The desk holder of a small fan needs a foot that doesn't slide or scratch. Its underside is a plastic ring, 49.2 mm outside and 45.2 mm inside, with a loose-fitting steel disc of 44.8 mm level with it, and both should be covered. Fan and holder weigh 160 g together, the running fan pushes sideways with 0.09 N, and the desk may slope by 8 degrees; the foot may add at most 1 mm of height, must not show from above, and should keep the edge about which the holder tips at a radius of at least 23 mm. Use is indoors and dry, at 200,000 a year.

Grip comes first: the slope asks for a friction coefficient of tan 8° = 0.14, and the thrust adds 0.09 / 1.57 = 0.06. Rubber on a clean desk exceeds that 0.20 easily, which bare ABS may not.

A full disc of EPDM does more than separate feet would. It covers the steel and bridges the joint round it, and it puts the tipping edge at a radius of 24.2 mm. At 48.4 mm across it stays 0.4 mm inside the holder's edge, so a slightly off-centre sole still doesn't show.

It is 0.5 mm thick, enough for a soft face and thin enough not to rock. Self-adhesive strip is cut on a steel-rule die, and the sole goes on in one move without wet glue.

CAD program (CadQuery, mm):

```python
"""Sole."""

import cadquery as cq

SOLE_R = 24.2
SOLE_T = 0.5

result = cq.Workplane("XY").circle(SOLE_R).extrude(SOLE_T)
```
